- Two of these connect a toy's pair of AA cells to its leads: one at a plus pole, the other carrying a soldered coil spring for a minus pole. One shape should serve both. 120,000 a year.
- Datum: the sill on which the plate stands. The cell's axis is 6 mm above it; a lid lies 15.5 mm above it.
- The plate drops in from above between two ribs 10.6 mm apart at their tops, behind the cell bay's end wall. On the lead's side the rib ends 6 mm up. A third rib, 1.2 mm thick and 10 mm high, stands 0.2 mm behind the plate on the cell's centre line and takes the cell's push.
- Plus pole: the contact point must stand 0.85 mm in front of the plate, which leaves it sunk in a narrow slot that a reversed cell can't enter.
- Spring: Ø5 mm outside, 0.5 mm wire, centred on the cell's axis; 5 N.
- Lead: 1 mm across, soldered on the side away from the cell.
- 0.35 A running, 0.8 A stalled.

Both poles want something round on the cell's axis, so one dimple does both jobs. It stands 0.85 mm high, with a flat top of 2.2 mm that touches the plus pole. Its foot is 3.9 mm across and just fits inside the spring's 4 mm, which centres the coil for soldering.

At 120,000 a year I stamp the contact in one die from steel strip, 0.4 mm thick, and nickel plate it against rust. The spring does the flexing, so mild DC01 is enough and spring bronze would be wasted.

The plate is 10 mm wide and 15.3 mm high. That leaves 0.3 mm to the top of each rib and 0.2 mm under the lid, which then keeps it down without a barb.

The solder lug, 3 mm wide, leaves the side edge 3.5 mm below the top, well above the short rib, and bends back at R0.6, away from the cell. Its 1.2 mm hole takes the lead.

The model, in build123d:

```python
"""Cell contact."""

from functools import cache
from build123d import *

UP = (Align.CENTER, Align.CENTER, Align.MIN)
CELL_Z = 12.9
SILL_Z = 6.9
STRIP_T = 0.4
CONTACT_W = 10
CONTACT_H = 15.3
DIMPLE_D, DIMPLE_H, DIMPLE_X = 2.2, 0.85, SILL_Z + CONTACT_H - CELL_Z
LUG_X, LUG_W, LUG_L, LUG_HOLE, LUG_NECK, LUG_R = 3.5, 3, 3.5, 1.2, 0.6, 0.6


def bent_strip(start, runs, thickness):
    """The side view of a strip, from its underside: a run is a length, or a bend (inner radius, degrees, up if positive)."""
    here, heading, under, over = Vector(*start), 0, [], []
    for run in runs:
        along, up = Vector(1, 0).rotate(Axis.Z, heading), Vector(0, 1).rotate(Axis.Z, heading)
        if isinstance(run, tuple):
            radius, angle = run
            centre = here + up * (radius + thickness if angle > 0 else -radius)
            for side, lift in ((under, 0), (over, thickness)):
                side.append(Edge.make_three_point_arc(*[centre + (here + up * lift - centre).rotate(Axis.Z, angle * k / 2) for k in range(3)]))
            heading += angle
        else:
            for side, lift in ((under, 0), (over, thickness)):
                side.append(Edge.make_line(here + up * lift, here + up * lift + along * run))
        here = under[-1] @ 1
    ends = [Edge.make_line(under[0] @ 0, over[0] @ 0), Edge.make_line(under[-1] @ 1, over[-1] @ 1)]
    return Face(Wire(under + over + ends))


def contact_plate(poles):
    """A plate that lies behind the bay's end wall, with a dimple for each cell; x runs down from its top edge."""
    with BuildPart() as plate:
        with BuildSketch():
            RectangleRounded(CONTACT_H, max(poles) - min(poles) + CONTACT_W, 0.5, align=(Align.MIN, Align.CENTER))
        extrude(amount=STRIP_T)
        for z, mode in ((STRIP_T, Mode.ADD), (0, Mode.SUBTRACT)):
            with Locations(*[(DIMPLE_X, y, z) for y in poles]):
                Cone(DIMPLE_D / 2 + DIMPLE_H, DIMPLE_D / 2, DIMPLE_H, align=UP, mode=mode)
    return plate.part


@cache
def make_cell_contact():
    with BuildPart() as contact:
        add(contact_plate([0]))
        side = Plane((LUG_X, 0, 0), x_dir=(0, 1, 0), z_dir=(1, 0, 0))
        extrude(side * bent_strip((CONTACT_W / 2, 0), [LUG_NECK, (LUG_R, -90), LUG_L], STRIP_T), LUG_W / 2, both=True)
        with Locations(Plane((LUG_X, CONTACT_W / 2 + LUG_NECK + LUG_R, -LUG_R - LUG_L + LUG_W / 2), z_dir=(0, 1, 0))):
            Cylinder(LUG_HOLE / 2, 2, mode=Mode.SUBTRACT)
    return contact.part


result = make_cell_contact()
```
